This part is the throat of a resuscitation manikin, from the lips to the start of the windpipe. Trainees slide in an 80 mm oral airway or a 7.0 mm tracheal tube, and blow through it; it gets flushed with water afterwards.

Datum: the middle of the lips.
- The lips are an opening 42 mm wide and 17 mm high in a curved face. Your part is fixed behind it, against the face's inner side, and must be airtight there.
- A 13 mm windpipe leaves toward the neck, with a 6 mm gullet beside it.
- Two 4 mm tubes come from the nostrils, 7 mm each side of the centreline, from the crown side.
- A foam pad, 20 mm wide and 31 mm long, is stuck on the neck side and needs a flat there.
- The neck's pivot leaves 105 mm of depth behind the lips.

200 a year.

An airway must slide in without meeting an edge, so the throat is one smooth, curved pocket. Rotational moulding in PVC suits it: the body is closed and bent, and no core has to be drawn out round the bend. Afterwards the lips are routed and the four ports drilled.

The section is a flat-sided slot, 48 by 25 mm outside with a 2 mm wall. That is 6 mm wider and 8 mm higher than the lips, which leaves a rim of 3 to 4 mm to cement to the face. The front follows the face's inner side with a 0.25 mm gap for the cement. The flat sides are 23 mm wide, enough for the 20 mm pad.

From the lips it runs straight for about 50 mm, then turns 60° toward the neck on a 30 mm radius, which adds 31 mm. So an 80 mm airway lies along it. A flat end wall carries the windpipe's port in the middle and the gullet's 14 mm beside it.

CAD program (CadQuery, mm):

```python
"""Mouth. The throat, cemented behind the lips. It is smooth inside, and is flushed through with the windpipe off the lungs' valve.

X runs toward the crown, Y toward the manikin's right, Z out of the face. The middle of the lips lies at x 127.5, y 0, z about 87.
"""

import math
import cadquery as cq

HEAD_WALL = 3
FACE = (  # centre, radii, rise: swellings and hollows; those off the middle stand on both sides
    ((90, 0, 85), (22, 28, 50), (0, 0, 5)),  # chin
    ((118, 0, 85), (12, 29, 50), (0, 0, 4.5)),  # lower lip
    ((137, 0, 85), (14, 30, 50), (0, 0, 5)),  # upper lip
    ((165, 0, 80), (21, 17, 50), (0, 0, 14)),  # tip of the nose
    ((183, 0, 75), (28, 14, 50), (0, 0, 8)),  # its bridge
    ((162, 12, 80), (16, 13, 50), (0, 0, 3.6)),  # its wings
    ((192, 31, 65), (18, 26, 50), (0, 0, -6)),  # eye sockets
    ((191, 32, 65), (11, 19, 50), (0, 0, 4)),  # lids
    ((211, 30, 62), (12, 34, 50), (0, 0, 3)),  # brows
    ((160, 44, 62), (30, 26, 50), (0, 0, 5)),  # cheeks
)
HEAD = (  # x, y0, y1, z0, z1, fullness above and below (2 is an ellipse), height of the widest line
    (58, -53, 53, -52, 68, 2, 2, 0),
    (80, -57, 57, -54, 78, 2, 2, 0),
    (105, -63, 63, -62, 84, 2.2, 2.2, 0),
    (140, -70, 70, -80, 83, 2.5, 2.2, 0),
    (180, -75, 75, -97, 76, 2.8, 2.2, 0),
    (220, -76, 76, -101, 71, 2.7, 2.2, -8),
    (292, -74, 74, -96, 66, 2.2, 2.2, -22),
)
HEAD_ENDS = (22, 82)  # depth of the dome that closes each end
HEAD_STEP = 7  # between sections
HEAD_AROUND = 56  # points on a section
HEAD_FRONT = 0.55  # how much closer they stand on the +Z side
HEAD_START = -1.9  # angle at which each section starts, radians

MOUTH_AT, MOUTH = 127.5, (42, 17)
THROAT, THROAT_WALL, THROAT_GAP, THROAT_BEND = (48, 25), 2, 0.25, (34, 30, 60)  # its bend: height, radius, angle; it takes an 80 mm oral airway
AIRWAY_D, AIR_TUBE_D, WINDPIPE_D = 6, 4, 13  # the windpipe takes a 7.0 tracheal tube, passed blind
GULLET_AT, NASAL_PORT_Z = -14, 42
NOSTRIL_AT = (154, 7, 90)


def through(stations, values):
    """A fair curve (natural cubic spline) through values at stations."""
    n = len(stations)
    h = [b - a for a, b in zip(stations, stations[1:])]
    up, rhs, bend = [0.0] * n, [0.0] * n, [0.0] * n
    for i in range(1, n - 1):
        pivot = 2 * (h[i - 1] + h[i]) - h[i - 1] * up[i - 1]
        up[i] = h[i] / pivot
        rhs[i] = (6 * ((values[i + 1] - values[i]) / h[i] - (values[i] - values[i - 1]) / h[i - 1]) - h[i - 1] * rhs[i - 1]) / pivot
    for i in range(n - 2, 0, -1):
        bend[i] = rhs[i] - up[i] * bend[i + 1]

    def at(x):
        i = min(max(sum(station <= x for station in stations) - 1, 0), n - 2)
        b = (x - stations[i]) / h[i]
        a = 1 - b
        return a * values[i] + b * values[i + 1] + ((a**3 - a) * bend[i] + (b**3 - b) * bend[i + 1]) * h[i] ** 2 / 6

    return at


def surface():
    """The head's point at s along it and angle t round it, and the whole of s."""
    curves = [through([r[0] for r in HEAD], [r[k] for r in HEAD]) for k in range(1, 8)]
    first, last = HEAD[0][0] + HEAD_ENDS[0], HEAD[-1][0] - HEAD_ENDS[1]
    arcs = [(depth + (r[4] - r[3]) / 2) * math.pi / 4 for depth, r in zip(HEAD_ENDS, (HEAD[0], HEAD[-1]))]
    length = last - first + sum(arcs)
    swell = [((x, side * y, z), radii, cq.Vector(u, side * v, w)) for (x, y, z), radii, (u, v, w) in FACE for side in ((1, -1) if y else (1,))]

    def point(s, t):
        x, full = first + s - arcs[0], 1
        if s < arcs[0]:
            a = s / arcs[0] * math.pi / 2
            x, full = first - HEAD_ENDS[0] * math.cos(a), math.sin(a)
        elif s > length - arcs[1]:
            a = (length - s) / arcs[1] * math.pi / 2
            x, full = last + HEAD_ENDS[1] * math.cos(a), math.sin(a)
        y0, y1, z0, z1, above, below, mid = (curve(x) for curve in curves)
        across, up = math.cos(t), math.sin(t) * (z1 - z0) / 2
        high, n = (z1 - mid, above) if up > 0 else (mid - z0, below)
        reach = full * (abs(across) ** n + abs(up / high) ** n) ** (-1 / n)
        p = (x, (y0 + y1) / 2 + reach * across * (y1 - y0) / 2, mid + reach * up)
        out = cq.Vector(*p)
        for centre, radii, rise in swell:
            q = sum(((a - b) / r) ** 2 for a, b, r in zip(p, centre, radii))
            if q < 1:
                out = out + rise * ((1 - q) ** 2 * (1 + q))
        return out

    return point, length


def skin(wall):
    """The room inside the head, lofted through its sections."""
    point, length = surface()

    def under(s, t):
        """The point that lies wall under the head's surface."""
        normal = (point(s, t + 0.01) - point(s, t - 0.01)).cross(point(s + 0.5, t) - point(s - 0.5, t)).normalized()
        return point(s, t) - normal * wall

    count, tip, sections = 6 * math.ceil(length / HEAD_STEP / 6), min(HEAD_STEP / 2, 4), []
    turns = [2 * math.pi * (j + 0.37) / HEAD_AROUND + HEAD_START for j in range(HEAD_AROUND)]
    turns = [t + HEAD_FRONT * math.cos(t) for t in turns]
    for i in range(count + 1):
        s = tip + (length - 2 * tip) * i / count
        points = [under(s, t) for t in turns]
        if i in (0, count):
            middle = sum(points, cq.Vector()) * (1 / len(points))
            way = (points[0] - middle).cross(points[HEAD_AROUND // 4] - middle).normalized()
            points = [p - way * (p - middle).dot(way) for p in points]
        edge = cq.Edge.makeSpline(points, periodic=True, parameters=list(range(HEAD_AROUND + 1)))
        sections.append(cq.Wire.assembleEdges([edge]))
    return cq.Workplane(obj=cq.Solid.makeLoft(sections))


def lozenge(width, height, z):
    """The mouth's opening or the throat's section, lying across the face."""
    return cq.Workplane("XY", origin=(MOUTH_AT, 0, z)).slot2D(width, height, 90)


BEND_Z, BEND_R, BEND_ANGLE = THROAT_BEND
TURN = math.radians(BEND_ANGLE)
THROAT_END = cq.Plane(
    origin=(MOUTH_AT - BEND_R + BEND_R * math.cos(TURN), 0, BEND_Z - BEND_R * math.sin(TURN)),
    xDir=(math.cos(TURN), 0, -math.sin(TURN)),
    normal=(math.sin(TURN), 0, math.cos(TURN)),
)
HEAD_ROOM = skin(HEAD_WALL)


def mouth_body(wall=0):
    size = (THROAT[0] - 2 * wall, THROAT[1] - 2 * wall)
    bend = lozenge(*size, BEND_Z).revolve(BEND_ANGLE + 5, (-BEND_R, 0, 0), (-BEND_R, 1, 0))
    beyond = cq.Workplane(THROAT_END).workplane(offset=wall).rect(400, 400).extrude(-400)
    return (
        lozenge(*size, BEND_Z)
        .extrude(70)
        .intersect(HEAD_ROOM.translate((0, 0, -wall - THROAT_GAP)))
        .union(bend)
        .cut(beyond)
    )


# windpipe and gullet
throat_ports = (
    cq.Workplane(THROAT_END)
    .circle(WINDPIPE_D / 2)
    .moveTo(0, GULLET_AT)
    .circle(AIRWAY_D / 2)
    .extrude(THROAT_WALL + 2)
)

# these lead to the nostrils
nasal_ports = (
    cq.Workplane("YZ", origin=(MOUTH_AT + THROAT[1] / 2, 0, NASAL_PORT_Z))
    .pushPoints([(NOSTRIL_AT[1], 0), (-NOSTRIL_AT[1], 0)])
    .circle(AIR_TUBE_D / 2)
    .extrude(-(THROAT_WALL + 2))
)

result = (
    mouth_body()
    .cut(mouth_body(THROAT_WALL))
    .cut(lozenge(*MOUTH, 55).extrude(120 - 55))
    .cut(throat_ports)
    .cut(nasal_ports)
)
```
